A vacuum robot's brush roller is driven from one end and must come out for cleaning without tools. This part takes the drive from a belt, through the wall, to the roller.

Datum: the belt-side face of the wall's bearing, on the roller's axis.

1. Bearing: a sintered bronze bush, 8.04 mm bore, 8 mm long from the datum toward the roller.
2. Belt: GT2, 2 mm pitch, 6 mm wide, from 0.6 to 6.6 mm on the far side. A 12-groove pulley 35.9 mm away drives it; the speed falls by 2.17.
3. The other pulley guides the belt's inner edge. The outer edge is this part's task.
4. The cover's wall is at 7.9 mm on the belt side.
5. The roller's end is 13.1 mm from the datum, with a hexagonal socket 6.35 mm across flats, 7 mm deep. The roller can slide only 4.2 mm to get free.
6. Torque: 0.25 N·m if the roller jams, at up to 1,300 rpm.

50,000 a year.

Acetal is slippery and stiff enough to run straight in the bronze bush, so pulley, journal and drive hexagon are one moulding.

The speed ratio gives 26 grooves. A flange of 18.4 mm at the cover side guides the belt's outer edge. The inner side has none, so the belt slips on from there before the part is fitted.

The journal starts at 7.96 mm and tapers 0.6° a side for draft. It passes right through the bush and stands about 1 mm out of it. The hexagon beyond is 6.1 mm across flats and 8 mm long, and 3.8 mm of it sits in the roller. That is less than the 4.2 mm of slide, so the roller comes free. A jam puts about 7 MPa of shear in the hexagon.

The pulley is recessed 5.4 mm round a thin hub, and a stepped blind hole cores journal and hexagon. A small raised ring at the end touches the cover close to the axis, where friction costs least.

The model, in build123d:

```python
"""Roller pulley. z = 0 lies 1.1 mm from the datum, on the belt side, and z points to the cover."""

from math import cos, pi, radians, sin, sqrt
from build123d import *

BELT_TEETH = (12, 26)


def polar(centre, r, angle):
    return centre[0] + r * cos(radians(angle)), centre[1] + r * sin(radians(angle))


PULLEY_D = [2 * n / pi - 0.5 for n in BELT_TEETH]


def disc(at, d):
    return Face(Wire.make_circle(d / 2, Plane((*at, 0))))


def ring(at, outer, inner):
    return disc(at, outer) - disc(at, inner)


def poly(points, r=0):
    if sum(a[0] * b[1] - a[1] * b[0] for a, b in zip(points, [*points[1:], points[0]])) < 0:
        points = points[::-1]
    face = Face(Wire.make_polygon(points))
    return face.fillet_2d(r, face.vertices()) if r else face


def hexagon(across):
    return poly([polar((0, 0), across / sqrt(3), 60 * k) for k in range(6)])


def pulley(teeth, d):
    """GT2 grooves."""
    return disc((0, 0), d) - [disc(polar((0, 0), d / 2 - 0.2, 360 * k / teeth), 1.14) for k in range(teeth)]


def drawn(outlines, start, end, draft=None):
    """Outlines extruded from z = start to end, true to size at the start and drafted toward the end: 1 degree, 0.6 if deep."""
    if draft is None:
        draft = 1 if abs(end - start) < 15 else 0.6
    solids = []
    for outline in outlines if isinstance(outlines, list) else [outlines]:
        for face in outline.faces():
            solid = Solid.extrude(Pos(Z=start) * face, (0, 0, end - start))
            if draft:
                sides = [f for f in solid.faces() if abs(f.normal_at().Z) < 0.5]
                solid = solid.draft(sides, Plane((0, 0, start), z_dir=(0, 0, end - start)), draft)
            solids.append(solid)
    return solids


def pad(outlines, start, end, draft=None):
    add(drawn(outlines, start, end, draft))


def pocket(outlines, start, end, draft=None):
    add(drawn(outlines, start, end, draft), mode=Mode.SUBTRACT)


def bosses(places, d, start, end, draft=None):
    pad([disc(at, d) for at in places], start, end, draft)


def holes(places, d, start, end, draft=0):
    pocket([disc(at, d) for at in places], start, end, draft)


def pilots(places, d, start, end):
    """Cored holes, d across at the start, with draft."""
    holes(places, d, start, end, 0.6)


O = (0, 0)

with BuildPart() as output:
    pad(pulley(BELT_TEETH[1], PULLEY_D[1]), -0.9, 5.7, 0)
    bosses([O], 18.4, 5.7, 6.6, 0)
    bosses([O], 7.96, -0.9, -10, 0.6)
    pad(hexagon(6.1), -10, -18)
    bosses([O], 6.8, 6.6, 6.7, 0)
    pocket(ring(O, 11.6, 7), 6.6, 1.2)
    pilots([O], 4.1, 7, -8.5)
    holes([O], 2.4, -8, -16)

result = output.part
```
